The mast of a warehouse robot has a welded spine of two uprights, and its front half needs a smooth cover that fitters can take off to reach cables and a camera; 200 a year. The uprights' outer faces are 191.2 mm apart. Each has eight M4 threads, 29 mm behind the mast's front plane, in four pairs: the lowest is 61 mm above the robot's top, its partner 50 mm higher, and the pairs repeat every 194 mm. The screen's head begins 705 mm above the robot's top. The camera's lens, 14 mm in diameter, comes through the front on the centre line, 638 mm up. A matching rear cover meets this one 38 mm behind the front plane.

I fold a channel from 2 mm 5052, 196 mm wide outside. Its inside is then 192 mm, which leaves 0.4 mm on each side of a spine that welding never leaves quite straight. The screws draw the sides in.

The sides are 37.75 mm deep and end 0.25 mm short of the seam, so that with the same on the other cover the gap is an even 0.5 mm. The height is 704.5 mm for the same reason, with the gap under the head.

Sixteen holes of 5.5 mm take the M4 screws and allow for the weld's errors. The lens gets a 17 mm hole, so the camera need not be set exactly before the cover goes on. The bends have a 3 mm inner radius. The shell is laser cut, bent twice and powder coated, and needs no tool of its own.

CAD program (CadQuery, mm):

```python
"""Mast front shell, drawn in its place on the robot: x forward from midway between the drive wheels, y to the left, z up from the floor.

The robot's top is at z = 347, the mast's front plane at x = 463.
"""

import cadquery as cq

SEAM = 0.5
COVER_HOLE = 5.5  # for the M4 screws of panels and covers, with room for welding and heat
UPPER_TOP = 344
MAT_T = 3
MAST_FRONT = 463
MAST_W = 196
MAST_TOP = 1052
MAST_SEAM = 425
SHELL_T = 2
SHELL_R = 3
MAST_SCREW_X = (MAST_SEAM - 9, MAST_SEAM + 9)
MAST_SCREW_Z = [408 + 194 * group + 50 * row for group in range(4) for row in range(2)]
LENS_Z = 985
LENS_D = 14

SHELL_Z = UPPER_TOP + MAT_T


def mast_shell(face_x, seam_x, screw_x):
    """A channel from a face of the mast to the seam on its sides."""
    depth = face_x - seam_x
    height = MAST_TOP - SEAM - SHELL_Z
    base = cq.Workplane("XY", origin=(seam_x, 0, SHELL_Z))
    inside = (
        base.box(depth - SHELL_T, MAST_W - 2 * SHELL_T, height, centered=(False, True, False))
        .edges("|Z and >X")
        .fillet(SHELL_R)
    )
    screws = (
        cq.Workplane("XZ")
        .pushPoints([(screw_x, z) for z in MAST_SCREW_Z])
        .circle(COVER_HOLE / 2)
        .extrude(MAST_W / 2, both=True)
    )
    return (
        base.box(depth, MAST_W, height, centered=(False, True, False))
        .edges("|Z and >X")
        .fillet(SHELL_R + SHELL_T)
        .cut(inside)
        .cut(screws)
    )


lens = cq.Workplane("YZ", origin=(MAST_FRONT, 0, LENS_Z)).circle((LENS_D + 3) / 2).extrude(-SHELL_T)

result = mast_shell(MAST_FRONT, MAST_SEAM + SEAM / 2, MAST_SCREW_X[1]).cut(lens)
```
